Each safety scanner at a truck's rear corners stands on a 6 mm steel shelf and must be steadied from both sides, so that a knock can't turn it. You are designing the side piece; 480 a year, four to a truck.

Datum: the shelf's top face and the scanner's vertical axis. The scanner is 100 mm wide. Front to back its head runs from 48 mm ahead of the axis to 50 behind. Each flank has two M5 threads, 8 mm deep, 30 mm up and 24 mm before and behind the axis; screws are M5 × 10.

Its window starts at 46 mm and looks round to both flanks. Nothing beside it may rise into that view. The scanner weighs 0.7 kg; count on shocks of ten times its weight. Wet floors are mopped near it.

The window decides the height. The cheek stops at 44 mm, 2 mm under it, and still leaves 14 mm of steel above the screws' centres.

It is a flat piece of 4 mm S235, laser cut, stood on edge and welded to the shelf, then painted with it. An M5 × 10 screw passes the 4 mm and goes nearly 6 mm into the 8 mm thread. The holes are 5.5 mm, which takes up a little of what the weld pulls.

Lengthwise it runs from 45 mm ahead of the axis to 50 behind. The front edge stays 3 mm behind the scanner's face. The upper corners are rounded, R 10 in front and R 6 behind. Ten times 0.7 kg is 70 N, which a 95 mm weld line doesn't notice. Both flanks need the same outline, so one piece serves either.

CAD program (CadQuery, mm):

```python
"""Guard cheek. Holds a scanner by its side, and stays below its window, so that it sees along both faces of the truck.
Drawn flat: x runs backward from the scanner's axis, y up from the shelf's top, z through the sheet."""

import cadquery as cq

CLEAR = {3: 3.4, 4: 4.5, 5: 5.5, 6: 6.6, 8: 9, 10: 11, 12: 13.5, 16: 17.5, 20: 22}
GUARD_T = 4
SCANNER_HALF, WINDOW_Z, CHEEK_SCREWS = 50, 46, [(24, 30), (-24, 30)]

result = (
    cq.Workplane("XY")
    .polyline([(-45, 0), (SCANNER_HALF, 0), (SCANNER_HALF, WINDOW_Z - 2), (-45, WINDOW_Z - 2)])
    .close()
    .extrude(GUARD_T)
    .edges("|Z and >X and >Y")
    .fillet(6)
    .edges("|Z and <X and >Y")
    .fillet(10)
    .faces(">Z")
    .workplane(origin=(0, 0, 0))
    .pushPoints(CHEEK_SCREWS)
    .hole(CLEAR[5])
)
```
